This small gear passes the carry from one figure wheel of a pipette's counter to the next, and locks the next wheel in between. All heights are from the pinion's lower end.

- It turns on a fixed Ø1.5 mm steel axle, 9.9 mm from the wheels' axis.
- The wheels are acetal with teeth of module 0.7, 20 to the full circle, 20° pressure angle.
- The driving wheel has a Ø15.2 mm drum that ends at 3.85 mm. A notch in the drum's edge goes down to 2.35 mm. Two teeth in the notch reach up to 5.25 mm.
- The driven wheel has all 20 teeth, from 5.35 to 6.55 mm. Its own drum begins above them.
- Two pinions stand on each other, 6.4 mm apart, and must turn independently.
- Loads are friction only. The counter runs dry.
- Needed: 20,000 a year, two in each product.

Eight teeth suit the carry: the driving wheel's two teeth turn the pinion by a quarter, and it moves the driven wheel by two teeth of twenty.

Every second tooth is long. The four long ones start at 2.5 mm and overlap the drum's edge by 1.35 mm. Two of them lie against it and stop the pinion from turning, until the notch comes round and lets one through. The four short ones start at 4 mm, 0.15 mm clear of the drum. All eight run to the top at 6.4 mm and mesh with the driven wheel over 1.05 mm.

I mould it in PA6, which runs well against acetal without grease. The teeth lie along the pull. The bore, Ø1.58 mm, turns freely on the axle. A foot of Ø2.3 mm and 0.5 mm high carries the pinion; it stands inside the pin gate on the upper face of the one below.

CAD program (build123d, mm):

```python
"""Carry pinion."""

from math import acos, cos, pi, radians, sin, tan
from build123d import *

MODULE = 0.7
PINION_TEETH = 8
BACKLASH = 0.12
PRESSURE_ANGLE = 20
WHEEL_H = 6.4
GEAR_H = 1.2
DRUM_TOP = 4.9
NOTCH_Z = 3.4
TOOTH_GAP = 0.15
GATE_SUNK = 0.5
AXLE_D = 1.5
AXLE_HOLE = AXLE_D + 0.08
PINION_Z = GEAR_H - TOOTH_GAP
PINION_FOOT = 1.15


def turned(*points, rounds=()):
    """A solid of revolution about z from (radius, height) corners; rounds are (corner's number, radius)."""
    with BuildPart() as solid:
        with BuildSketch(Plane.XZ) as section:
            with BuildLine():
                Polyline(*points, close=True)
            make_face()
            for corner, radius in rounds:
                fillet(section.vertices().sort_by_distance((*points[corner], 0))[0], radius)
        revolve(axis=Axis.Z)
    return solid.part


def teeth(count, tip, angles):
    # The root circle of a gear of count teeth, with an involute tooth at each of the angles
    r, involute = MODULE * count / 2, lambda a: tan(a) - a
    base, root = r * cos(radians(PRESSURE_ANGLE)), r - 1.25 * MODULE
    half = lambda q: (pi * MODULE / 2 - BACKLASH) / (2 * r) + involute(radians(PRESSURE_ANGLE)) - involute(acos(min(1, base / q)))
    left = [(q * cos(half(q)), q * sin(half(q))) for q in (root - 0.2, base, (base + tip) / 2, tip)]
    right = [(x, -y) for x, y in left]
    with BuildSketch() as tooth:
        with BuildLine():
            ThreePointArc(*left[1:])
            ThreePointArc(*right[1:])
            Polyline(left[1], left[0], right[0], right[1])
            Line(left[3], right[3])
        make_face()
    with BuildSketch() as gear:
        Circle(root)
        add([tooth.sketch.rotate(Axis.Z, angle) for angle in angles])
    return gear.sketch


# Four long teeth lock on the drum's edge; four short ones pass over it. It is as long as a wheel,
# so that the two stack, each on a narrow foot that clears the gate of the one below
tip, root, pitch = MODULE * (PINION_TEETH / 2 + 1), MODULE * (PINION_TEETH / 2 - 1.25), 360 / PINION_TEETH
with BuildPart() as pinion:
    add(turned((0, 0), (PINION_FOOT, 0), (PINION_FOOT, GATE_SUNK), (root, GATE_SUNK), (root, WHEEL_H), (0, WHEEL_H)))
    for first, face in ((1, NOTCH_Z), (0, DRUM_TOP)):
        extrude(Pos(0, 0, WHEEL_H) * teeth(PINION_TEETH, tip, [k * pitch for k in range(first, PINION_TEETH, 2)]), face + TOOTH_GAP - PINION_Z - WHEEL_H)
    Hole(AXLE_HOLE / 2)

result = pinion.part
```
